- Drives one axis of a water cannon, and must hold the cannon still with the motor off.
- z runs along the worm toward the motor; z = 0 is opposite the wheel's axis.
- Wheel: bronze, 24 teeth, normal module 2.5, 20° flanks, 44.6 mm between axes. Its throat has a radius of 10.75 round the worm's axis. One worm turn moves it by one tooth.
- Bearings: two angular contact, 12 × 32 × 10, at z −45 to −35 and 61 to 71. The worm goes in through their 32 mm housing bores.
- Lip seal on 12 mm at z 72 to 77.
- Motor socket from z 85 to 99: a slot 8.06 wide and 12.4 across. Motor 8 N·m, peak 16.
- Wheel torque 60 N·m, so about 2,000 N along the worm; at the motor's peak 120 N·m and 4,000 N.
- Greased, damp; 60 a year.

Holding without power asks for a small lead angle. One start on a 26.5 mm pitch circle gives 5.4°, too flat for the wheel to drive it back while friction stays above tan 5.4° × cos 20° = 0.09. Greased steel on bronze has about 0.1 to 0.15 at rest, but shaking can bring it lower, and the cannon then creeps. So the worm alone doesn't surely hold it: the motor needs a brake that closes without power and holds 2,000 N × 13.25 mm × tan 5.4° = 2.5 N·m at the worm.

The thread is 31.5 mm over its tips, so it just passes the bearing bores and the housing needs no split. It is 36 mm long, over four pitches.

I turn it from 420 stainless, which hardens for the flanks and resists damp, then grind the seats and polish it. The 12 mm seat on the motor side runs on to z 79, so the lip seal gets the same ground surface.

Between the bearings the shaft is 17 mm. About 950 N across the worm gives 950 × 40 × 66 / 106 = 24 N·m, or 29 MPa in the 20.2 mm root. The axial force, acting off the axis, adds to this; the 17 mm shaft beside the thread then bends hardest, at about 57 MPa. The motor's peak doubles this to 114 MPa. The flattened end is stressed harder still: 16 N·m gives it about 100 MPa of shear, which equals some 170 MPa of tension. Hardened 420 yields above 1,000 MPa, so both hold.

The end carries two flats 8 mm apart and 12 long. It slides into the motor's socket, so the motor comes off without touching the gear. The brake goes with it, so the cannon must be propped first.

CAD program (CadQuery, mm):

```python
"""Worm."""

import math
import cadquery as cq

SIDES = (-1, 1)
MODULE = 2.5
WORM_PITCH_D = 26.5
WORM_L = 36
BACKLASH = 0.1
WORM_TIP_R = WORM_PITCH_D / 2 + MODULE
FLANK_SLOPE = math.tan(math.radians(20))
WORM_BEARING = (12, 32, 10)
SHIM_T = 1
LEAD_ANGLE = math.asin(MODULE / WORM_PITCH_D)
LEAD = math.pi * MODULE / math.cos(LEAD_ANGLE)
WORM_SHAFT = 17
WORM_ENDS = (-46, 71)
TANG = (8, 26, 12)

WORM_ROUNDS = [(WORM_BEARING[0], WORM_ENDS[0] + SHIM_T + 0.5, WORM_ENDS[0] + SHIM_T + WORM_BEARING[2] + 0.03), (WORM_BEARING[0], WORM_ENDS[1] - WORM_BEARING[2] - 0.03, WORM_ENDS[1] + 8)]  # ground: diameter, from, to


def make_worm():
    (seat, start, shoulder), (_, neck, sealed), end = *WORM_ROUNDS, WORM_ENDS[1] + TANG[1]
    tip, root = WORM_TIP_R, WORM_PITCH_D / 2 - 1.25 * MODULE
    gap = lambda r: LEAD / 4 + BACKLASH / 2 + (r - WORM_PITCH_D / 2) * FLANK_SLOPE
    seat_r, shaft_r, tang_r = seat / 2, WORM_SHAFT / 2, (seat - 0.4) / 2

    worm = (
        cq.Workplane("XZ")
        .polyline([
            (0, start),
            (seat_r - 0.4, start),
            (seat_r, start + 0.4),
            (seat_r, shoulder),
            (shaft_r, shoulder),
            (shaft_r, -WORM_L / 2 - 1),
            (shaft_r + 1, -WORM_L / 2),
            (tip, -WORM_L / 2),
            (tip, WORM_L / 2),
            (shaft_r + 1, WORM_L / 2),
            (shaft_r, WORM_L / 2 + 1),
            (shaft_r, neck),
            (seat_r, neck),
            (seat_r, sealed),
            (tang_r, sealed + 1),
            (tang_r, end - 0.5),
            (tang_r - 0.5, end),
            (0, end),
        ])
        .close()
        .revolve(360, (0, 0, 0), (0, 1, 0))
    )

    turn = (
        cq.Workplane("XZ")
        .polyline([(r, s * gap(r)) for r, s in ((root, -1), (tip + 0.3, -1), (tip + 0.3, 1), (root, 1))])
        .close()
        .sweep(cq.Workplane(obj=cq.Wire.makeHelix(LEAD, LEAD, WORM_PITCH_D / 2)), isFrenet=True)
    )
    for k in range(-4, 4):
        worm = worm.cut(turn.translate((0, 0, k * LEAD)))

    flats = (
        cq.Workplane("XY", origin=(0, 0, end - TANG[2]))
        .pushPoints([(s * (TANG[0] / 2 + seat) / 2, 0) for s in SIDES])
        .rect(seat - TANG[0] / 2, 2 * seat)
        .extrude(TANG[2])
    )
    return worm.cut(flats)


result = make_worm()
```
